A cylindrical air tank sticks out behind the rear ring plate of a pipe clamp. Brackets below and beside the tank carry it from that plate.

Interfaces, with radii from the common axis:
- tank surface at R305, with a 6 mm wall that must not be loaded at one spot;
- ring plate 15 mm thick, from R340 to R465, square to the axis;
- each bracket stands in a plane through the axis and is welded to both.

The tank weighs about 210 kg, with its centre 785 mm behind the plate. Allow three times its weight for bumps, carried by two of the four brackets: about 2.5 kN m each. Stay within R465. The yearly need is 120.

The thin tank wall decides the shape. The bracket lies along the tank for 415 mm, so the moment enters the wall over a long weld. Its free edge slopes down to 10 mm at the tail, where it grows flexible and ends the load gently.

At the ring plate it is tallest and is welded up the rear face from R340 to R460. That joint is 120 mm high and 12 mm thick: 2.5 kN m over 12 × 120²/6 = 28,800 mm³ gives 87 MPa, which suits S355.

A low tongue runs on under the plate's bore, with 0.3 mm of play, and ends flush with its front face. It closes the 35 mm between tank and plate, so the bracket can be welded on both sides of the plate.

All of this is one flat outline, laser-cut from 12 mm plate.

CAD program (build123d, mm):

```python
"""Gusset: the tank's bracket.

X runs forward along the common axis, and the ring plate's front face lies at x = -1365. Y is the radius from that axis.
The bracket fills z = 0 to 12, so the plane through the axis in which it stands is z = 6.
"""

from build123d import *

BULKHEAD_X, BULKHEAD_T, BULKHEAD_R, BULKHEAD_IN_R = -1365, 15, 465, 340
TANK_R = 305
GUSSET_T = 12
GUSSET_L = 400
UP = (0, 0, 1)
BASE = (Align.CENTER, Align.CENTER, Align.MIN)


def at(origin=(0, 0, 0), z=UP, x=None):
    return Location(Plane(origin=origin, z_dir=z, x_dir=x))


def drill(holes):
    """Cuts drilled, reamed and tapped holes into the piece that is being built."""
    tools = []
    for h in holes:
        r = (h.tap or h.d) / 2
        mouth = [(h.sink / 2 + 0.5, -0.5), (r, h.sink / 2 - r)] if h.sink else [(r, -0.5)]
        thread = [(r, h.tap_depth), (h.d / 2, h.tap_depth)] if h.tap else []
        side = [(0, -0.5), *mouth, *thread, (h.d / 2, h.depth), (0, h.depth + 0.3 * h.d)]
        section = Face(Wire.make_polygon([(x, 0, z) for x, z in side]))
        tools.append(at(h.at, h.along) * Solid.revolve(section, 360, Axis.Z))
    add(tools, mode=Mode.SUBTRACT)


def outline(*corners):
    """A polygon: corners (x, y), or (x, y, radius)."""
    with BuildSketch() as shape:
        with BuildLine():
            Polyline(*[c[:2] for c in corners], close=True)
        make_face()
        for x, y, radius in (c for c in corners if c[2:]):
            fillet(shape.vertices().sort_by_distance((x, y, 0))[0], radius)
    return shape.sketch


def plate(sketch, thickness, holes=(), cut=()):
    """A piece of plate, with round holes (centres, diameter) that are cut and holes that are drilled."""
    with BuildPart() as part:
        extrude(sketch, thickness, dir=UP)
        for points, d in cut:
            with Locations(*points):
                Cylinder(d / 2, thickness, align=BASE, mode=Mode.SUBTRACT)
        if holes:
            drill(holes)
    return part.part


back, front = BULKHEAD_X - BULKHEAD_T, BULKHEAD_X

result = plate(outline((back - GUSSET_L, TANK_R), (front, TANK_R), (front, BULKHEAD_IN_R - 0.3), (back, BULKHEAD_IN_R - 0.3), (back, BULKHEAD_R - 5),
                     (back - 15, BULKHEAD_R - 5), (back - GUSSET_L, TANK_R + 10)), GUSSET_T)
```
